A finger's return spring is a pack of six steel leaves, each 6 wide and 0.3 thick, lying loose on each other. This part clamps their foot. The pack lies in a slot 6.3 wide, 14 long and 5.2 deep, and fills the lowest 1.8 mm. An M2.5 × 6 cap screw, head 4.5 × 2.5, goes through the leaves into the slot's floor, 3 mm from the slot's lower end. Nothing may stand out of the slot. As the finger straightens, a horn pushes the pack away from the finger, towards this part's side, with 14 N at a point 40 mm above the screw. The leaves do this 20,000 times a year and should stay under 800 MPa, at a modulus of 206 GPa. Make four a year.

Behind a square clamping edge the leaves would bend most sharply just there: 14 N × 37 mm on a pack of 16,700 N mm² is a radius of 32 mm, or 960 MPa. So the clamping face is flat for only 6 mm round the screw. It then curves away on a radius of 42 mm for another 7 mm, and the leaves roll onto it. On the arc they see 206,000 × 0.15 / 42 = 740 MPa. They see most just past its end, 30 mm from the horn: 14 N × 30 mm bends them to a radius of 39.8 mm, or 780 MPa, still under 800.

The block is 3.4 thick, which fills the slot flush, 6.2 wide and 13 long. A counterbore 2.6 deep sinks the screw's head and leaves 0.8 mm under it, backed by the leaves. The walls beside it are only 0.7 mm, and 0.6 mm at the block's lower end, so I mill it from 7075 and not from a softer alloy.

The horn tries to lever the block up about its lower end, 3 mm from the screw: 14 × 43 / 3 = 200 N, which an M2.5 screw holds easily.

CAD program (FreeCAD, mm):

```python
"""Packer. The clamping face lies on z = 0, the origin is at the middle of the slot's length, and +y points to the slot's lower end."""

import FreeCAD as App
import Part
from FreeCAD import Vector
from math import asin, cos, sin, sqrt

DOWN = Vector(0, 0, -1)
CLOSE_FIT = 2.7
SLOT = 6.3
SEAT_L = 14
SEAT_BACK = 12
SEAT_SCREW = -4
PACKER_BORE = 4.8
PACKER_CLAMP = -1
PACKER_END = 6
PACKER_R = 42
LEAF_Y = 6.8
LEAF_T, LEAVES = 0.3, 6
PACKER_Y = LEAF_Y + LEAVES * LEAF_T
PACKER_W, PACKER_T, PACKER_SINK = SLOT - 0.1, SEAT_BACK - PACKER_Y, 2.6
PACKER_SCREW = Vector(0, -SEAT_SCREW, PACKER_T)

# Clamps the foot of the pack; beyond it the leaves roll onto an arc, which limits their strain
x = -PACKER_W / 2
half = asin((PACKER_END - PACKER_CLAMP) / PACKER_R) / 2
root = Vector(x, -PACKER_CLAMP, 0)
middle = Vector(x, -PACKER_CLAMP - PACKER_R * sin(half), PACKER_R * (1 - cos(half)))
tip = Vector(x, -PACKER_END, PACKER_R - sqrt(PACKER_R**2 - (PACKER_END - PACKER_CLAMP) ** 2))
arc = Part.Arc(root, middle, tip).toShape()
lines = Part.makePolygon([
    tip,
    Vector(x, -PACKER_END, PACKER_T),
    Vector(x, SEAT_L / 2, PACKER_T),
    Vector(x, SEAT_L / 2, 0),
    root,
])
profile = Part.Face(Part.Wire([arc] + lines.Edges))
packer = profile.extrude(Vector(PACKER_W, 0, 0))
packer = packer.cut(Part.makeCylinder(CLOSE_FIT / 2, PACKER_T, PACKER_SCREW, DOWN))
packer = packer.cut(Part.makeCylinder(PACKER_BORE / 2, PACKER_SINK, PACKER_SCREW, DOWN))

result = packer
Part.show(result)
```
